- Pedestal that carries a touchscreen out of a robot's domed shoulder. Datum: robot's centre at floor level, front is -y.
- Screen's front plate: 234 × 152, 2 thick. The centre of its face is at (0,-141,860), tilted 35° from level toward the front.
- Behind the plate: a display frame 217 × 137, 2.3 thick, then a box 197 × 107 reaching 13 mm below the face, set 6 mm toward the upper edge. A 5 mm lead leaves it downward.
- The dome has an upright opening 229.6 wide, from y=-183.8 to -35.2, corners R12.8 front and R55.8 rear. The dome is 3 thick. It is level at z 900 at the opening's rear edge, and falls to z 821 at the middle of the front edge. The joint is to be watertight.
- A level metal shelf lies below at z 756. It is open for leads within x ±60, y -127 to -45.
- A 38 mm air hose comes up through the shelf at (92,-92), bends to the rear and runs on level toward (114,108), with its top at z 834.
- Microphone: 5.9 mm stem, upright at (0,-68), base at z 899.
- A person may lean on the screen with 100 N.
- 40 a year.

The screen plate is wider than the opening and overhangs the front by about 19 mm. Such a shape locks on a form, so the pod is sintered in PA12, then sanded and painted.

It is a hollow body with 2.5 mm walls that fits the opening with 0.8 mm all round for sealant. Its walls run down inside the dome, so the bead has a face to hold on. Their lower edge rises from z 784 to 855 toward the rear, to pass over the air hose with 7 mm to spare. An edge that rose only to z 845 would clear the hose by 0.6 mm, at the rear corner near x = 103, which is too little for a hose laid by hand.

The downward share of the leaning load, 100 N × cos 35° = 82 N, should not hang on that bead. The backward share still presses the pod against bead and dome. Four 16 mm legs go down to the shelf at x = ±85, outside its lead opening, and 3 mm webs tie them to the side walls. On 4 × 201 mm², 82 N is little. The legs stand under the screen's lower and middle part only. A push on its upper edge, at y = -79, comes down 51 mm behind the rear pair, and about 82 N × 51/94 = 44 N then does hang on the rear bead. On its 118 × 2 mm that is 0.19 N/mm², where a polyurethane sealant bears 1 or more.

The sloping top is a 4 mm plate of the screen's own size. A recess 219 × 139 and 2.5 deep takes the display frame, and an opening of 203 × 117 its box. A 6 mm hole behind the screen holds the microphone.

CAD program (CadQuery, mm):

```python
"""Screen pod. The pedestal that carries the screen. It stands on the top shelf, and is bonded into the dome with sealant all round."""

import math
import cadquery as cq

TOP_Z = 900
PANE_T = 2
SCREEN, SCREEN_AT, SCREEN_TILT, SCREEN_VIEW = (234, 152), (0, -141, 860), 35, (207, 129)
POD = (228, -183, -36, 12, 55)  # width, front, rear, front and rear corner radius
POD_LEGS = [(x, y) for x in (-85, 85) for y in (-165, -130)]
PRINT_WALL = 2.5
ROOF_TOP = 756


def oblong(size, a, b, grow=0):
    """An upright prism, even about x = 0; size is its width, its two ends and their corner radii."""
    w, low, high, r_low, r_high = size
    return (
        cq.Workplane("XY", origin=(0, (low + high) / 2, a))
        .rect(w + 2 * grow, high - low + 2 * grow)
        .extrude(b - a)
        .edges("|Z and <Y")
        .fillet(r_low + grow)
        .edges("|Z and >Y")
        .fillet(r_high + grow)
    )


tilt = math.radians(SCREEN_TILT)
SCREEN_PLACE = cq.Plane(origin=SCREEN_AT, xDir=(1, 0, 0), normal=(0, -math.sin(tilt), math.cos(tilt)))
MICROPHONE = (0, -68, 899)

# A piece of its own, as its overhang would lock the shoulder on its form
top = cq.Plane(
    origin=SCREEN_PLACE.toWorldCoords((0, 0, -PANE_T)),
    xDir=SCREEN_PLACE.xDir,
    normal=SCREEN_PLACE.zDir,
)
front, back = (top.toWorldCoords((0, s * SCREEN[1] / 2, 0)) for s in (-1, 1))

# The walls' lower edge rises toward the rear, to clear the air hose
side = (
    cq.Workplane("YZ")
    .polyline([
        (front.y, front.z),
        (front.y, 784),
        (-165, 784),
        (POD[2], 855),
        (POD[2], TOP_Z - 1),
        (back.y + 3, TOP_Z - 1),
        (back.y, back.z),
    ])
    .close()
    .extrude(POD[0], both=True)
)
pod = (
    oblong(POD, ROOF_TOP, TOP_Z + 5)
    .intersect(side)
    .cut(oblong(POD, ROOF_TOP, TOP_Z - 1 - PRINT_WALL, -PRINT_WALL))
)

frame = cq.Workplane(top).placeSketch(cq.Sketch().rect(*SCREEN).vertices().fillet(3)).extrude(-4)
recess = cq.Workplane(top).rect(SCREEN_VIEW[0] + 12, SCREEN_VIEW[1] + 10).extrude(-2.5)
window = cq.Workplane(top).center(0, 6).rect(SCREEN_VIEW[0] - 4, SCREEN_VIEW[1] - 12).extrude(-14)
pod = pod.union(frame).cut(recess).cut(window)

for x, y in POD_LEGS:
    high = front.z + (y - front.y) * math.tan(tilt) - 26
    wall_x = math.copysign(POD[0] / 2 - 1, x)
    leg = cq.Workplane("XY", origin=(x, y, ROOF_TOP)).circle(16 / 2).extrude(high - ROOF_TOP)
    web = cq.Workplane("XY", origin=((x + wall_x) / 2, y, high - 30)).rect(abs(wall_x - x), 3).extrude(30)
    pod = pod.union(leg).union(web)

microphone_hole = cq.Workplane("XY", origin=(0, MICROPHONE[1], TOP_Z - 10)).circle(6 / 2).extrude(10)

result = pod.cut(microphone_hole)
```
